Two short pins carry the hinged lid of a toy robot's head and are also its electrical terminals, one plus and one minus. Lengths run from the inner end.

From 0 to 3.3 the pin sits in the lid's knuckle, bored 4.2. The bore is blind and ends 0.1 beyond the pin's inner end. There an O-ring of 3.8 mm bore, already in place at 1.6, must slide on unharmed; it brakes the lid with 3.5 mN m. A spring clip made for a 4.0 mm round grips from 3.5 to 4.1, and children pull it off and swap it often. A half-round cradle for 4.0 mm supports the pin from 4.7 to 7.1. From 8.3 outward two plastic halves close round it, and they must keep it from turning. Their room ends at 13.2.

Up to two thin wires are soldered to the outer end before assembly. Current is about 0.2 A at most. The contact must stay bright for years. We need 400,000 a year.

Hinge, contact and solder joint ask for a metal that conducts, takes solder and can be formed cold. That is brass C260, headed from wire and nickel plated, so that the clip keeps finding a clean surface. Heading also forms the square in the die, which turning could not do without a second operation.

The round part is 4.0 mm and 8.1 long, for knuckle, clip and cradle alike. Its nose tapers from 2.9 mm over 0.9 mm, so it enters the 3.8 mm O-ring without cutting it and then stretches it by 5%.

Next comes a 2.8 mm square, 3.4 long. The two plastic halves close on its flats and hold it against the O-ring's 3.5 mN m. The square fits inside the 4.0 mm round. Outward, the post's end stops the pin after 0.1 mm, at the end of the halves' room; the step between round and square would meet the halves only after 0.2 mm. Inward, the blind end of the knuckle's bore stops it after 0.1 mm.

A 2.0 mm post, 1.6 long, takes the wires, wrapped and soldered. The whole pin is 13.1 mm long.

The model, in CadQuery:

```python
"""Terminal pin. Its round end, with a tapered nose at z = 0, is the lid's hinge pin; a square keeps it from turning. Its wires are wrapped round the post and soldered before it is fitted."""

import cadquery as cq

TERMINAL_PIN = 4.0
TERMINAL_ROUND = 8.1
TERMINAL_NOSE, TERMINAL_NOSE_LENGTH, TERMINAL_SQUARE, TERMINAL_SQUARE_LENGTH, TERMINAL_POST, TERMINAL_POST_LENGTH = 2.9, 0.9, 2.8, 3.4, 2.0, 1.6

r = TERMINAL_PIN / 2

# The profile (r, z) revolved about z.
result = (
    cq.Workplane("XZ")
    .polyline([(0, 0), (TERMINAL_NOSE / 2, 0), (r, TERMINAL_NOSE_LENGTH), (r, TERMINAL_ROUND), (0, TERMINAL_ROUND)])
    .close()
    .revolve(360, (0, 0, 0), (0, 1, 0))
    .faces(">Z")
    .workplane(origin=(0, 0, 0))
    .rect(TERMINAL_SQUARE, TERMINAL_SQUARE)
    .extrude(TERMINAL_SQUARE_LENGTH)
    .faces(">Z")
    .workplane(origin=(0, 0, 0))
    .circle(TERMINAL_POST / 2)
    .extrude(TERMINAL_POST_LENGTH)
)
```
